In a spraying drone, two batteries of 2.2 kg lie on a flat tray above the tank. They slide in from the rear.

Datum: midway between the four M5 screws; Y to the rear; mm.
- Batteries cover x ±77.5, y ±96.5.
- Four M5 screws at (±114, ±60) clamp the tray between leg fittings above and tank nuts below. The nuts stand 3 proud of the tank's flat top.
- Battery stops, M3: (±35, −112.5), and x ±93.8 with y ±35. Their screw heads hang 1.65 below the tray. The front stop's foot reaches y −119.5.
- A hose tee hangs below, behind the tank: M3 at (−92, 146.5). Its lug is 10 wide and reaches y 143.5.
- Leg collars begin at x ±151.
- Landing: 4 g.
- Spilt chemicals.
- 200 a year; light, and no tooling.

The tray is a flat sheet with many holes, so I rout it from phenolic laminate, 2.5 mm thick, which chemicals do not corrode.

The main panel is 292 × 225 mm, leaving 5 mm to the leg collars. A 130 mm wide nose runs forward to y = −122 under the front stop. A 26 mm wide tongue runs back to y = 165 for the hose tee. Widening the whole sheet for either would only add weight.

At 4 g the batteries press with 173 N. Between the M5 rows that gives about 6,200 N mm at the slotted section, over 195 mm³, or 32 MPa. Strength is ample, but stiffness is not: the sheet sags onto the tank's top, 3 mm below, which then shares the load. I accept that rather than thicken it. But the front stop's screw heads hang 1.65 mm below the sheet, so under a bare sheet they would land on the tank first, after 1.35 mm of sag, and could wear through it. I therefore glue a strip of solid EPDM rubber, 120 × 20 × 3 mm, under the sheet along y = −97, between these heads and the first slots. It fills the gap to the tank. Even all 173 N on its 2,400 mm² is only 0.07 MPa, which squeezes it by less than 0.1 mm, so the heads stay off. It adds about 9 g.

Twelve slots, 44 × 10 mm, take out about 17 g. The M5 holes are 5.5 mm, the rest 3.2 mm.

The model, in CadQuery:

```python
"""Battery tray. A rubber strip, 120 x 20 x 3, is glued under it along Y = -97, to hold the front stop's screw heads off the tank."""

import math
import cadquery as cq

M3_PLATE = 3.2
M5_CLEAR = 5.5
BOTTOM_T = 2.5
PACK, PACK_GAP = (77, 193, 66), 1
RAIL_PLAY = 0.3
RAIL_SCREWS = [(x, 11) for x in (-35, 35)]
PACK_PAD = (90, 30, 5)
SKID_X = 281
SKID_Z = 17
LEG_Y = 60
LEG_LEAN = 21
CLAMP_Z = 327
CLAMP_SCREW_X = -48
TRAY_X, TRAY_Y, TRAY_NOSE = 146, (-100, 125), (130, 44)
TRAY_SLOT, TRAY_SLOT_X, TRAY_SLOT_Y = (44, 10), (-40, 40), (-80, -58, -10, 10, 58, 80)
TEE_LUG_Z = 11.5
FEED_TEE_AT, TRAY_TONGUE = (-92, 158), (26, 60)  # under the tray and beside the packs, which slide out at the rear
LEAN = math.radians(LEG_LEAN)
CLAMP_X = SKID_X - (CLAMP_Z - SKID_Z) * math.tan(LEAN)
TANK_SCREWS = [(s * (CLAMP_X + CLAMP_SCREW_X), y) for s in (1, -1) for y in (-LEG_Y, LEG_Y)]
FEED_SCREW = (FEED_TEE_AT[0], FEED_TEE_AT[1] - TEE_LUG_Z)
PACKS_X = PACK[0] + PACK_GAP / 2
RAIL_X = PACKS_X + PACK_PAD[2] + RAIL_PLAY


def rounded_plate(x, y, width, height, radius):
    return (
        cq.Workplane("XY")
        .box(width, height, BOTTOM_T, centered=(True, True, False))
        .edges("|Z")
        .fillet(radius)
        .translate((x, y, 0))
    )


RAILS = [
    cq.Location((0, -PACK[1] / 2 - PACK_PAD[2], 0), (0, 0, 1), 180),
    cq.Location((RAIL_X, 0, 0), (0, 0, 1), -90),
    cq.Location((-RAIL_X, 0, 0), (0, 0, 1), 90),
]
rail_holes = [(rail * cq.Location((x, y, 0))).toTuple()[0] for rail in RAILS for x, y in RAIL_SCREWS]

tray = (
    rounded_plate(0, sum(TRAY_Y) / 2, 2 * TRAY_X, TRAY_Y[1] - TRAY_Y[0], 20)
    .union(rounded_plate(FEED_TEE_AT[0], TRAY_Y[1] + 10, *TRAY_TONGUE, 5))
    .union(rounded_plate(0, TRAY_Y[0], *TRAY_NOSE, 5))
)
tray = (
    tray.edges("|Z")
    .filter(
        lambda e: math.isclose(e.Center().y, TRAY_Y[1], abs_tol=1e-4)
        and abs(e.Center().x - FEED_TEE_AT[0]) < TRAY_TONGUE[0]
    )
    .fillet(5)
)
tray = (
    tray.edges("|Z")
    .filter(
        lambda e: math.isclose(e.Center().y, TRAY_Y[0], abs_tol=1e-4)
        and math.isclose(abs(e.Center().x), TRAY_NOSE[0] / 2, abs_tol=1e-4)
    )
    .fillet(5)
)

holes = (
    cq.Workplane("XY")
    .pushPoints(TANK_SCREWS)
    .circle(M5_CLEAR / 2)
    .extrude(BOTTOM_T)
    .pushPoints([FEED_SCREW] + rail_holes)
    .circle(M3_PLATE / 2)
    .extrude(BOTTOM_T)
)
slots = (
    cq.Workplane("XY")
    .pushPoints([(x, y) for x in TRAY_SLOT_X for y in TRAY_SLOT_Y])
    .slot2D(*TRAY_SLOT)
    .extrude(BOTTOM_T)
)

result = tray.cut(holes).cut(slots)
```
